We need the wall between the engine bay and the pump bay of a small petrol-engined aircraft, 60 a year. Positions are (left, up) in mm from the thrust line.

- **Fuselage:** the rounded skin is 129 wide inside, from 51 above to 85 below. A groove 3.3 wide and 3 deep runs round it. The wall's edge is sealed in there and must carry no thrust.
- **Engine:** four M5 screws at (±36, ±24) each clamp a 12 mm post behind the wall against a 10 mm tube ahead of it. Each passes 240 N at 8 g.
- **Front face:** engine controller, M3 screws at (±29.5, -13); fuel pump, M3 at (±36.5, -52). Their feet are 3 thick. The back can't be reached in service.
- **Leads and hose:** push-in grommets for 12 mm holes at (50, 0), (-52, -8), (-52, 9), (0, 36) and (-42, -38).

Expect petrol and engine heat.

The wall must keep the engine's hot air out of the pump bay and any petrol spilt there away from the hot exhaust, and sit inside a clamped joint without creeping. Aluminium 6061-T6 sheet does both. A flat blank cut by laser needs no tooling at 60 a year.

- **Thickness:** 3 mm fills the 3.3 mm groove with 0.15 mm of sealant on each face.
- **Engine screws:** four plain 5.5 mm holes. Post and tube meet face to face through the sheet, so it is only squeezed there and the engine's thrust doesn't reach the sealed edge.
- **Boxes:** the four M3 holes are tapped in the sheet itself. Its 3 mm gives six turns of thread, enough for a controller and a pump, and no nut is needed on the engine side.
- **Grommets:** five 12 mm holes, each at its lead, so that nothing has to bend sharply at the wall.

The outline follows the skin's inner face with 0.15 mm left for sealant.

CAD program (build123d, mm):

```python
"""Firewall."""

import math
from bisect import bisect
from collections import namedtuple
from build123d import *

UPPER = 1
LOWER = -1
X, Y, Z = Vector(1, 0, 0), Vector(0, 1, 0), Vector(0, 0, 1)
CUT = Mode.SUBTRACT
PITCH = {2: 0.4, 2.5: 0.45, 3: 0.5, 4: 0.7, 5: 0.8, 6: 1, 10: 1.5}
CLEAR = {2: 2.4, 3: 3.4, 4: 4.5, 5: 5.5, 6: 6.6}
HULL_WALL = 2
BOND = 0.15
DRAFT = 0.025
HULL = [(92, 48, -76, 44, 2.2, 2, -10), (170, 58, -92, 50, 2.5, 2, -10), (250, 67, -87, 53, 2.7, 2.1, -10),
        (380, 80, -71, 58, 3, 2.7, -10), (550, 94, -76, 68, 3.3, 3, -10), (700, 100, -80, 73, 3.6, 3, -10),
        (1050, 100, -81, 85, 3.6, 3, -10), (1120, 100, -81, 86, 3.6, 3, -10), (1300, 95, -79, 79, 3.3, 2.9, -10),
        (1450, 89, -76, 77, 2.8, 2.6, -10), (1580, 83, -74, 76, 2.5, 2.4, -10)]
FIREWALL_X = 246
FIREWALL_T = 3
MOUNT_POSTS = [(y, z) for y in (-36, 36) for z in (-24, 24)]
BOXES = {"Autopilot": (84, 46, 22), "Main radio": (84, 46, 20), "Backup radio": (62, 44, 16), "Video encoder": (62, 44, 14),
         "Engine controller": (50, 44, 18), "Fuel pump": (64, 26, 28), "Ignition module": (54, 32, 22), "Fuel filter": (40, 18, 18),
         "Header tank": (70, 34, 36), "Lift pump": (40, 18, 22), "Junction block": (40, 18, 14), "Gimbal controller": (72, 80, 76)}
EAR = {**dict.fromkeys(BOXES, 4.5), "Ignition module": 7}
ON_FIREWALL = {"Engine controller": (0, -13), "Fuel pump": (0, -52)}
GROMMET_D = 12
FIREWALL_WAYS = {"throttle": (50, 0), "generator": (-52, -8), "injector": (-52, 9), "sensors": (0, 36), "fuel": (-42, -38)}
Bore = namedtuple("Bore", "at along d depth tapped reamed", defaults=(False, False))


def sin(degrees):
    return math.sin(math.radians(degrees))


def cos(degrees):
    return math.cos(math.radians(degrees))


def steps(start, end, count):
    return [start + (end - start) * k / count for k in range(count + 1)]


def facing(at, normal, x_dir=None):
    """The place whose z is that normal."""
    normal = Vector(normal).normalized()
    x_dir = Vector(x_dir) if x_dir is not None else X if abs(normal.X) < 0.9 else Y
    return Location(Plane(Vector(at), x_dir - normal * x_dir.dot(normal), normal))


def drill(bores):
    """Drilled holes with their points; a tapped one is drilled three pitches deeper than its thread."""
    cutters = []
    for at, along, d, depth, tapped, _ in bores:
        core, deep = (d - PITCH[d], depth + 3 * PITCH[d]) if tapped else (d, depth)
        outline = [(0, 0), (d / 2, 0), *([(d / 2, depth)] + [(core / 2, depth)]) * tapped, (core / 2, deep), (0, deep + 0.3 * core)]
        section = Face(Wire.make_polygon([(r, 0, z) for r, z in outline]))
        cutters.append(Solid.revolve(section, 360, Axis.Z).moved(facing(at, along)))
    if cutters:
        add(cutters, mode=CUT)


def plate(outline, thickness, holes=(), windows=(), bores=()):
    """A flat piece with round holes (x, y, d), windows and drilled holes."""
    with BuildPart() as piece:
        with BuildSketch():
            add(outline)
            for window in windows:
                add(window, mode=CUT)
            for x, y, d in holes:
                with Locations((x, y)):
                    Circle(d / 2, mode=CUT)
        extrude(amount=thickness, dir=Z)
        drill(bores)
    return piece.part


def through(places, d, thickness, tapped=False, reamed=False):
    """Holes down through a flat piece."""
    return [Bore((x, y, thickness), -Z, d, thickness + (2.5 * PITCH[d] if tapped else 1), tapped, reamed) for x, y in places]


def spline(points):
    return Edge.make_spline([Vector(p) for p in points], parameters=list(range(len(points))))


def closed(*edges):
    """A wire of these edges, with straight lines across the gaps between them."""
    gaps = [Edge.make_line(a @ 1, b @ 0) if (a @ 1 - b @ 0).length > 1e-4 else None for a, b in zip(edges, edges[1:] + edges[:1])]
    return Wire([edge for pair in zip(edges, gaps) for edge in pair if edge is not None])


def glide(rows, x):
    """The row at x, on curves that pass through the rows and never overshoot them."""
    k = min(max(bisect([row[0] for row in rows], x) - 1, 0), len(rows) - 2)
    rate = lambda i, c: (rows[i + 1][c] - rows[i][c]) / (rows[i + 1][0] - rows[i][0])
    blend = lambda p, q: 2 * p * q / (p + q) if p * q > 0 else 0
    h = rows[k + 1][0] - rows[k][0]
    t, row = (x - rows[k][0]) / h, []
    for c in range(1, len(rows[0])):
        a, b, m = rows[k][c], rows[k + 1][c], rate(k, c)
        p, q = blend(rate(k - 1, c), m) if k else m, blend(m, rate(k + 1, c)) if k < len(rows) - 2 else m
        row.append(a + t * h * m if not 0 <= t <= 1 else
                   (1 + 2 * t) * (1 - t) ** 2 * a + t * (1 - t) ** 2 * h * p + t * t * (3 - 2 * t) * b + t * t * (t - 1) * h * q)
    return row


def on_row(row, x, angle):
    """A point of a section; the angle is 0 on the left, 90 at the crown and 270 at the keel."""
    half, keel, crown, above, below, mid = row
    n, high = (above, crown - mid) if sin(angle) >= 0 else (below, mid - keel)
    r = (abs(cos(angle)) ** n + abs(sin(angle)) ** n) ** (-1 / n)
    return Vector(x, (half - DRAFT * high * r * abs(sin(angle))) * r * cos(angle), mid + high * r * sin(angle))


def skin_points(rows, x, angles):
    """Points of the skin at x, each with its outward normal."""
    here, aft, fore = (glide(rows, x + d) for d in (0, -0.5, 0.5))
    return [(on_row(here, x, a), (on_row(here, x, a + 0.01) - on_row(here, x, a - 0.01)).cross(on_row(fore, x + 0.5, a) - on_row(aft, x - 0.5, a)).normalized()) for a in angles]


def half_section(rows, x, side, inset=0.0, rim=0.0):
    """The upper or lower half of a section, that far inside the skin, ending that far from the seam."""
    points = [p - Vector(0, n.Y, n.Z) * (inset / (1 - n.X ** 2)) for p, n in skin_points(rows, x, steps(side * 0.02, side * 179.98, 24))]
    half, *_, mid = glide(rows, x)
    half -= inset * math.hypot(1, glide(rows, x + 0.5)[0] - glide(rows, x - 0.5)[0])
    return [Vector(x, half, mid + side * rim), *points[1:-1], Vector(x, -half, mid + side * rim)]


def former(rows, x, thickness, inset=HULL_WALL + BOND):
    """The outline of a frame that stands inside the skin from x forward."""
    halves = []
    for side in (UPPER, LOWER):
        faces = zip(*(half_section(rows, at, side, inset) for at in (x, x + thickness)))
        halves.append([(p.Y, p.Z) for p in (min(pair, key=lambda p: math.hypot(p.Y, p.Z - rows[0][6])) for pair in faces)])
    return Face(closed(spline(halves[0]), spline(halves[1][::-1])))


def ears(name, x, y, upright=False):
    reach = BOXES[name][0] / 2 + EAR[name]
    return [(x, y + d) if upright else (x + d, y) for d in (-reach, reach)]


def firewall_bores():
    return through([at for name, (y, z) in ON_FIREWALL.items() for at in ears(name, y, z)], 3, FIREWALL_T, tapped=True)


holes = [*((y, z, CLEAR[5]) for y, z in MOUNT_POSTS), *((y, z, GROMMET_D) for y, z in FIREWALL_WAYS.values())]

result = plate(former(HULL, FIREWALL_X, FIREWALL_T), FIREWALL_T, holes, bores=firewall_bores())
```
